A camera head turns about a fixed vertical spindle, 25 mm in diameter, held by one support above and one below a block 38 mm high. That makes two supports for the rig. Seen from above, with the spindle at zero, the block lies from 79 to 23 mm behind it. Screws of M6 pass through block and supports at (-69, ±32) and (-30, 0), forward first. The lower support sits between two walls 90 mm apart; the upper one lies 7 mm above their top edges. The head weighs about 22 kg, and its centre may lie 60 mm off the spindle. Under the lower support, a stop pillar with an M6 stud stands at (-33, -33) and takes up to 430 N when the head runs against it. The spindle itself must not turn.

The off-centre head tips the spindle with 22 × 9.81 × 0.06 = 13 N m. The plates' middles are 50 mm apart, so each takes a side force of about 260 N. In a 12 mm aluminium plate that is under 1 MPa on the bore, so what counts is a close fit. The hole is reamed to 25 mm.

The outline is laser-cut, 89 mm wide to slip between the walls. Beyond the spindle it tapers to a nose 31 mm ahead, which still leaves about 19 mm of metal beside the bore. An M6 thread runs in from the nose's end face, and a set screw there bears on the spindle to stop it turning.

The stop pillar gets an M6 thread through the full 12 mm. Only the lower plate uses it, but drilling both alike saves a second drawing and a second jig.

The part in OpenSCAD (millimetres):

```openscad
// Spindle plate. x runs forward, with the spindle at x = 169; the underside lies on z = 0.

$fn = 96;

UPRIGHT_V = 45;
PAN_U = 169;
PAN_BLOCK_U = [90, 146];
PAN_BLOCK_BOLTS = [[100, -32], [100, 32], [139, 0]];
SPINDLE_PLATE_T = 12;
SPINDLE_NOSE = 31;
STOP_R = 47;
STOP_ANGLE = 225;
SHAFT_D = 25;
CLEAR_6 = 6.6;

half = UPRIGHT_V - 0.5;
nose = PAN_U + SPINDLE_NOSE;
eps = 0.01;

function polar(r, angle) = [r * cos(angle), r * sin(angle)];

module outline() {
    offset(r = 3) offset(delta = -3)
        polygon([
            [PAN_BLOCK_U[0], -half], [PAN_U, -half], [nose, -14],
            [nose, 14], [PAN_U, half], [PAN_BLOCK_U[0], half]
        ]);
}

// Holes through the plate, at each place.
module drilled(d, places) {
    for (p = places)
        translate([p[0], p[1], -eps])
            cylinder(d = d, h = SPINDLE_PLATE_T + 2 * eps);
}

difference() {
    linear_extrude(SPINDLE_PLATE_T) outline();
    drilled(SHAFT_D, [[PAN_U, 0]]);
    drilled(CLEAR_6, PAN_BLOCK_BOLTS);
    drilled(6, [[PAN_U, 0] + polar(STOP_R, STOP_ANGLE)]);  // M6, for the pan stop
    translate([PAN_U, 0, SPINDLE_PLATE_T / 2])
        rotate([0, 90, 0])
            cylinder(d = 6, h = SPINDLE_NOSE + eps);  // M6 set screw, on the spindle
}
```
